- Box between a drone's motor and its arm: shelters the motor controller and passes the rotor's forces down. 8,000 a year.
- Datum: rotor axis, on the base plate that closes the box; x outward along the arm, z up.
- Controller on the plate: x = −83 to 38, y = ±19, up to z = 17. Two capacitors, 16 mm across, stand at x = −73, y = ±9, up to z = 33.
- Arm clamp: M4 screws come up at (±30, ±25).
- Motor on top: 104 mm across, with a 28 mm bore and four M4 threads on a 40 mm circle, at 45° to x. Its leads drop at x = −27 through a 20 mm grommet.
- Out to 95 mm from the axis, the blades sweep 30 mm or more above the motor's seat.
- Peak load: 213 N of lift and 11 N·m.
- Rain, dust, hosing and pesticides.

The box is also a structural link, so it is cast in A380, which gives stiff walls and screw bosses in one shot, then painted.

Only the capacitors need height. The main box is therefore 22 mm high, and just its inner end rises to 40, beyond the motor's rim and well under the blades. Walls are 2.2 mm, and the sides lean 2° to leave the die.

Four bosses over the clamp's screws are tapped M4, 12 mm deep; lift passes from the motor through the roof and these bosses to the arm. Two more at x = −52 hold the base plate near the taller end.

The motor centres on a raised disc, 27.8 mm across and 1 mm high. Its screws go up from inside through drilled holes; at peak torque each takes 11 / (4 × 0.02) = 138 N. The lead opening is cast at 20 mm for the grommet.

CAD program (CadQuery, mm):

```python
"""Controller housing."""

import math
import cadquery as cq

CLEAR = {3: 3.4, 4: 4.5, 5: 5.5}  # clearance holes by thread
PITCH = {3: 0.5, 4: 0.7, 5: 0.8}
CLAMP_SCREW = (30, 25)
CASE_X = (-88, 44)
CASE_W = 62
CASE_H = 22
CASE_R = 6
CASE_WALL = 2.2
DOME_X, DOME_H, CASE_SCREW_X = -58, 40, -52
MOTOR_PCD = 40
PHASE_X = -27
PHASE_HOLE = 20
BEARING = (12, 28, 8)


def tan(angle):
    return math.tan(math.radians(angle))


def prism(x0, x1, y0, y1, start, end, draft, radius, true_at):
    """A rounded rectangle from start to end, narrowing upward by the draft."""
    sections = []
    for h in (start, end):
        by = (h - true_at) * tan(draft)
        section = cq.Sketch().rect(x1 - x0 - 2 * by, y1 - y0 - 2 * by).vertices().fillet(radius - by)
        sections.append(section.moved(cq.Location(cq.Vector((x0 + x1) / 2, (y0 + y1) / 2, h))))
    return cq.Workplane("XY").placeSketch(*sections).loft(ruled=True)


def peg(at, d, length, draft):
    """A round bar or hole upward from a point, narrowing by the draft."""
    return cq.Solid.makeCone(d / 2, d / 2 - length * tan(draft), length, cq.Vector(*at), cq.Vector(0, 0, 1))


def corners(x, y):
    return [(a, b) for a in (x, -x) for b in (y, -y)]


CASE_SCREWS = [*corners(*CLAMP_SCREW), *((CASE_SCREW_X, y) for y in (CLAMP_SCREW[1], -CLAMP_SCREW[1]))]


def case_body(wall=0.0):
    """The controller's housing, or with a wall the room in it."""
    blocks = []
    for x0, x1, y, top in (
        (*CASE_X, CASE_W / 2, CASE_H),
        (CASE_X[0] + 0.6, DOME_X, CASE_W / 2 - 4, DOME_H),
    ):
        block = prism(x0 + wall, x1 - wall, wall - y, y - wall, -wall, top - wall, 2, CASE_R - wall, true_at=0)
        blocks.append(block.faces(">Z").edges().fillet(3.2 - wall))
    return blocks[0].union(blocks[1])


def case_room():
    room = case_body(CASE_WALL)
    for x, y in CASE_SCREWS:
        y0, y1 = sorted((y - math.copysign(4, y), 2 * y))
        room = room.cut(prism(x - 4, x + 4, y0, y1, -3, CASE_H, -1.5, 3.8, true_at=-3))
    return room.union(peg((PHASE_X, 0, CASE_H - 4), PHASE_HOLE, 4, 3))


def tapped_hole(d, depth):
    """A blind tapped hole upward from the origin, with its drill's end."""
    r = d / 2
    core, end = r - PITCH[d] / 2, depth + 3 * PITCH[d]
    return (
        cq.Workplane("XZ")
        .polyline([(0, 0), (r, 0), (r, depth), (core, depth), (core, end), (0, end + 0.6 * core)])
        .close()
        .revolve(360, (0, 0, 0), (0, 1, 0))
    )


case = (
    case_body()
    .union(peg((0, 0, CASE_H), BEARING[1] - 0.2, 1, 10))  # pilot for the motor
    .cut(case_room())
)

for x, y in CASE_SCREWS:
    case = case.cut(tapped_hole(4, 12).translate((x, y, 0)))

result = (
    case.copyWorkplane(cq.Workplane("XY", origin=(0, 0, CASE_H)))
    .polarArray(MOTOR_PCD / 2, 45, 360, 4)
    .hole(CLEAR[4], CASE_WALL + 0.5)
)
```
